To reverse one wheel of a pool cleaner, this piece moves a drive shaft's outer bearing 5 mm rearward and back, pushed forward by a cam and rearward by two springs. Taking the bearing's centre in the forward position as zero, its race is 22 mm across and 7 mm wide; a roller 10 mm across and 6 mm wide turns on a 4 mm pin 37.9 mm behind and 20 mm inboard; the springs, 8 mm across, 28.5 mm long when free and 13.8 mm fitted, lie 14 and 26 mm inboard and stand on fixed ribs 2 mm thick, 15 mm behind. It slides in a flat space 12.4 mm high, with 28 mm round the bearing, in sandy water without grease; the springs press with 28 N, a jammed wheel adds 17 N at the bearing and presses it up or down with 47 N, and springs and slide must go in as one unit, 20,000 times a year. Ribs guide it sideways at the bearing; 50.5 mm behind, it runs between a boss and a rib 4.3 mm apart, the boss's side being 0.2 mm outboard.

The springs have to travel with the slide before anything holds them, so each lies in a window 8.8 mm wide. A lip cages it at 19 mm, and slits let the fixed ribs in to take over. Pips centre the springs at their other end.

The bearing sits 20 mm to one side of the roller, so 17 N twists the slide with 0.34 N m. A 2.5 mm web ties the spring cage to the arm and the bearing's eye; without it the arm alone would bend and let the gears part.

Acetal slides wet without grease. The body is 12 mm high, with 0.4 mm of play in its space, and the eye 27.6 mm across; the 47 N goes from the eye straight into the roof or floor of its space. The race is pressed into a seat 0.09 mm smaller, against a lip. Two 3 mm cheeks, 6.8 mm apart, hold the roller's pin.

It is injection moulded, parted at mid height, with side cores for the bearing's seat and the pin's holes.

The model, in CadQuery:

```python
"""Slide, in its forward position. The origin is the cleaner's middle, on the wheel axis: the bearing's centre lies at (106, -70, 0), with the rear toward +y and outboard toward +x."""

import math
import cadquery as cq

DRAFT = 0.6
WALL = 2.5
RIB = 2.0
TIGHT = 0.09  # press fits, on the diameter
MODULE = 1.25
PINION_Z = 10
PINION_SHIFT = 0.4
IDLER_Z = 24
DRIVE_Z = 26
RING_Z = 122
SHAFT_Y = -MODULE * (RING_Z - PINION_Z) / 2
IDLER_2_Y = SHAFT_Y + MODULE * (DRIVE_Z + IDLER_Z) / 2
IDLER_1_Y = IDLER_2_Y + MODULE * IDLER_Z
MESH_PLAY = 0.15  # the play of bores and saddles opens these meshes again
TURBINE_Y = IDLER_1_Y + MODULE * ((IDLER_Z + PINION_Z) / 2 + PINION_SHIFT) - MESH_PLAY
PIVOT_D = 22
RACE_W = 7
PIVOT_X = 106
RACE_X = PIVOT_X - RACE_W / 2
CAM_R = 40
CAM_X = 83
CAM_W = 6
THROW = 5
ROLLER_R, ROLLER_PIN = 5, (4, 14)
ROLLER_X, ROLLER_Y = CAM_X + CAM_W / 2, TURBINE_Y - CAM_R - ROLLER_R
EYE_R, EYE_X = 13.8, (101.5, 110.2)
SLIDE_H = 6  # half height
BAR_X, BAR_Y, ABUTMENT_Y = 73, (-41.2, -38), -55
SPRING_D = 8
SPRING_WIRE = 0.8
SPRING_XS, WINDOW_W = (ROLLER_X - 6, ROLLER_X + 6), SPRING_D + 0.8
CAGE_Y, CAGE_T = ABUTMENT_Y - THROW - 0.4, 2.2  # lips that keep the springs in the slide until the abutments take them
FRONT_SCREW_Y = -88.5  # a screw stands ahead of each outer shaft bearing, which the drive lifts
SLIDE_SCREWS = [(65, -49), (102.4, -19.5), (101, 25), (73.4, -27.8), (PIVOT_X - 0.5, FRONT_SCREW_Y)]


def turned_x(corners, y=0.0):
    """A solid of revolution about a line along x, from corners (x, radius)."""
    return cq.Workplane("XZ", origin=(0, y, 0)).polyline(corners).close().revolve(360, (0, 0, 0), (1, 0, 0))


def drafted(profile, height):
    """An upright prism that narrows along +z, together with its mirror image below z = 0."""
    return profile.extrude(height, taper=DRAFT).mirror("XY", union=True)


def slide_seat():
    seat = (PIVOT_D - TIGHT) / 2
    return turned_x(
        [
            (EYE_X[0] - 1, 0),
            (EYE_X[0] - 1, seat - 1.4),
            (RACE_X, seat - 1.4),
            (RACE_X, seat),
            (RACE_X + RACE_W, seat),
            (EYE_X[1] + 0.3, seat + 0.5),
            (EYE_X[1] + 0.3, 0),
        ],
        SHAFT_Y,
    )


def make_slide():
    """Carries the long shaft's bearing and the cam roller, and cages both springs."""
    arm, (front, back), fork, tail = EYE_X[1] - 3.8, BAR_Y, CAM_W / 2 + 0.4, SLIDE_SCREWS[1][1] + 6
    lips = CAGE_Y - CAGE_T
    cage_end = 2 * ROLLER_X - BAR_X
    corner = 0.8

    plan = (
        cq.Workplane("XY")
        .moveTo(arm, SHAFT_Y + 10)
        .lineTo(EYE_X[1], SHAFT_Y + 10)
        .lineTo(EYE_X[1], tail)
        .lineTo(arm, tail)
        .lineTo(arm, back + corner)
        .tangentArcPoint((-corner, -corner))
        .lineTo(BAR_X, back)
        .lineTo(BAR_X, lips)
        .lineTo(cage_end, lips)
        .lineTo(cage_end, front - corner)
        .tangentArcPoint((corner, corner))
        .lineTo(arm - corner, front)
        .tangentArcPoint((corner, -corner))
        .close()
    )
    slide = drafted(plan, SLIDE_H)

    # A web ties the spring cage to the arm and the eye, so that the ring gear can't bend the pinion out of mesh
    x0, x1, y0, y1 = cage_end - 1, arm + 1, SHAFT_Y + EYE_R - 1, front + 1
    web = cq.Workplane("XY").center((x0 + x1) / 2, (y0 + y1) / 2).rect(x1 - x0, y1 - y0)
    slide = slide.union(drafted(web, WALL / 2))

    # The spring windows and the slits in the lips widen away from the middle plane
    depth = SLIDE_H + 1
    lean = depth * math.tan(math.radians(DRAFT))
    windows = (
        cq.Workplane("XY", origin=(0, 0, -depth))
        .pushPoints([(x, (CAGE_Y + front) / 2) for x in SPRING_XS])
        .rect(WINDOW_W + 2 * lean, front - CAGE_Y + 2 * lean)
    )
    slits = (
        cq.Workplane("XY", origin=(0, 0, -depth))
        .pushPoints([(x, (lips + CAGE_Y) / 2) for x in SPRING_XS])
        .rect(RIB + 1.2 + 2 * lean, CAGE_T + 2 + 2 * lean)
    )
    slide = slide.cut(drafted(windows, depth)).cut(drafted(slits, depth))

    eye = turned_x(
        [(EYE_X[0] - 0.2, 0), (EYE_X[0] + 0.1, EYE_R), (EYE_X[1] - 0.4, EYE_R), (EYE_X[1] - 0.15, 0)], SHAFT_Y
    )
    slide = slide.union(eye.edges("%CIRCLE").fillet(0.5))

    for x in (ROLLER_X - fork - 3, ROLLER_X + fork):
        cheek = (
            cq.Workplane("XY", origin=(x, back - 1, 0))
            .box(3, ROLLER_Y + 4.5 - (back - 1), 9, centered=(False, False, True))
            .edges("|X and >Y")
            .fillet(4.4)
        )
        slide = slide.union(cheek)

    # Cross-shaped pips hold the springs' ends
    r = SPRING_D / 2 - SPRING_WIRE - 0.15
    pip_plane = cq.Workplane("XZ", origin=(0, front + 1, 0))
    cross = pip_plane.rect(SPRING_D, 1.8).extrude(6).union(pip_plane.rect(1.8, SPRING_D).extrude(6))
    pip = pip_plane.circle(r).extrude(5.5).faces("<Y").chamfer(1).intersect(cross)
    for x in SPRING_XS:
        slide = slide.union(pip.translate((x, 0, 0)))

    pin = (
        cq.Workplane("YZ", origin=(ROLLER_X - 8, ROLLER_Y, 0))
        .circle((ROLLER_PIN[0] - TIGHT) / 2)
        .extrude(16)
    )
    return slide.cut(slide_seat()).cut(pin)


result = make_slide()
```
